Behind the front window of a robot's hood, a depth camera has to look 40 degrees above the horizontal. The camera weighs 75 g and measures 90 x 25 x 25 mm. It has two M3 threads 45 mm apart in its back, and a plug that sticks out of the back from 33.5 mm off its middle outward. Take the deck's top as datum: the middle of the camera's back lies 26 mm above it and 31 mm behind the window's inner face. The deck is aluminium plate that can be tapped, and screws must be reachable from straight above with the camera in place. The space is dry; 200 a year.

The camera is light, so position and access shape this part rather than strength. One bend in 1.9 mm 5052-H32 sheet gives both the foot and the 40 degree lean. It is laser cut, bent and tumbled, and indoors it needs no coat.

The camera's holes are 34 mm up the sloping face, which puts its back 34 x cos 40° = 26 mm above the deck. At 60 mm wide, the upright leaves 5.8 mm of metal outside each camera hole, yet ends 3.5 mm short of the plug.

Because the upright leans back over its own foot, its top edge reaches about 30 mm behind the bend. The foot is therefore 47 mm long with its two 4.5 mm holes at 38 mm, so that an M4 head and its key pass behind the upright. These holes are 24 mm apart.

CAD program (build123d, mm):

```python
"""Tilted mount. Its upright leans back from y = 0, so that the camera on it looks up."""

import math
from build123d import *

T_POST = 1.9
CLEAR = {3: 3.4, 4: 4.5, 6: 6.6, 8: 9}  # ISO 273, medium
DEPTH_HOLES = 45
MOUNT_W = 60
MOUNT_HOLES = 24
TILT = 40
TILT_UP = 34
TILT_H = 45
TILT_FOOT = 47
TILT_HOLE_Y = 38


def pair(pitch, at=(0, 0), along="y"):
    return [(at[0] + s * pitch / 2 * (along == "x"), at[1] + s * pitch / 2 * (along == "y")) for s in (1, -1)]


def outline(corners, plane=Plane.XY):
    """A face through corners (u, v) or (u, v, radius)."""
    points, ends, edges = [Vector(c[0], c[1]) for c in corners], [], []
    for k, corner in enumerate(corners):
        p = points[k]
        a, b = (points[k - 1] - p).normalized(), (points[(k + 1) % len(points)] - p).normalized()
        half, r = math.radians(a.get_angle(b)) / 2, corner[2] if len(corner) > 2 else 0
        ends.append((p + a * (r / math.tan(half)), p + (a + b).normalized() * (r / math.sin(half) - r), p + b * (r / math.tan(half))) if r else (p, p, p))
    for k, (start, middle, end) in enumerate(ends):
        if (start - ends[k - 1][2]).length > 1e-6:
            edges.append(Edge.make_line(ends[k - 1][2], start))
        if (end - start).length > 1e-6:
            edges.append(Edge.make_three_point_arc(start, middle, end))
    return plane * Face(Wire(edges))


def folded(path, t, plane=Plane.XY, r=None):
    """The section of a bent sheet: one face follows the path, the metal lies to its left, and the inside radius is r (one thickness if left out)."""
    r, points = r or t, [Vector(*p) for p in path]
    ways = [(b - a).normalized() for a, b in zip(points, points[1:])]
    near, far = [], []
    for p, a, b in zip(points, [ways[0], *ways], [*ways, ways[-1]]):
        turn, q = a.cross(b).Z, p + Vector(-a.Y - b.Y, a.X + b.X) * (t / (1 + a.dot(b)))
        radii = (0, 0) if abs(turn) < 1e-9 else (r + t, r) if turn > 0 else (r, r + t)
        near.append((p.X, p.Y, radii[0]))
        far.append((q.X, q.Y, radii[1]))
    return outline(near + far[::-1], plane)


lean = math.radians(TILT)
with BuildPart() as mount:
    extrude(folded([(-TILT_FOOT, 0), (0, 0), (-TILT_H * math.sin(lean), TILT_H * math.cos(lean))], T_POST, Plane.YZ), MOUNT_W / 2, both=True)
    with Locations(*pair(MOUNT_HOLES, (0, -TILT_HOLE_Y), "x")):
        Hole(CLEAR[4] / 2)
    with BuildSketch(Plane.XZ.rotated((TILT, 0, 0))):
        with Locations(*pair(DEPTH_HOLES, (0, TILT_UP), "x")):
            Circle(CLEAR[3] / 2)
    extrude(amount=T_POST, mode=Mode.SUBTRACT)

result = mount.part
```
